Each door of a cleanroom air shower shuts against an upright stop on either side. A seal on the stop closes the gap to the door.

- The stop is a tube with a face 20 mm wide, flat from 1.5 to 18.5 mm off the side wall. It stands between floor and ceiling, 1980 mm apart.
- The shut door's inner face lies parallel to the stop's face, 3.6 mm away. Welded doors and stops vary, so the seal must work with 1 mm more or less.
- The door covers the stop from 4 mm off the wall inward.
- A seal across the door's head butts against this one, 18 mm off the wall.
- A door closer with about 27 N at the handle must be able to shut the door fully.
- Up to 300 closings a day, at 10 to 35 °C, wiped with 70% alcohol.
- Four per booth, 1,200 a year.
- It must be replaceable on site without work on the stop.

With only 27 N at the handle to shut the door, the seal has to bend rather than be crushed. I chose a lip on a flat base, extruded in EPDM, which withstands alcohol, and cut to length.

The base is 12 mm wide and 1 mm thick. It fits the stop's flat face between 6 and 18 mm off the wall, where the head seal meets it. It is stuck on, so a worn seal peels off and the tube needs no holes.

The lip is about 1 mm thick and slants over the base to a free height of 4.8 mm. The shut door bends it by 4.8 - 3.6 = 1.2 mm. It therefore still touches if the gap grows by 1 mm. If the gap shrinks, the lip can fold down to about 2.2 mm before it lies solid on its base.

At 1978 mm, the strip stays 1 mm clear of floor and ceiling.

The model, in build123d:

```python
"""Jamb seal, laid along y about its middle; on the stop, y is upright.

The base's stuck face is z = 0. x = 0 lies 12 mm off the side wall, and +x, where the lip's tip points, leads away from the wall.
"""

from build123d import *

HEIGHT = 2100
BASE_H, ROOF_H = 50, 70
CEILING = HEIGHT - ROOF_H
CABINET_H = CEILING - BASE_H
DOOR_SEAL_W = 12
DOOR_SEAL_H = 4.8
DOOR_SEAL = [(x - DOOR_SEAL_W / 2, z) for x, z in ((0, 0), (DOOR_SEAL_W, 0), (DOOR_SEAL_W, 1), (3.5, 1), (DOOR_SEAL_W - 0.5, DOOR_SEAL_H - 1), (DOOR_SEAL_W - 0.8, DOOR_SEAL_H), (0, 1))]
length = CABINET_H - 2
section = DOOR_SEAL

with BuildPart() as seal:
    with BuildSketch(Plane.XZ):
        Polygon(*section, align=None)
    extrude(amount=length / 2, both=True)

result = seal.part
```
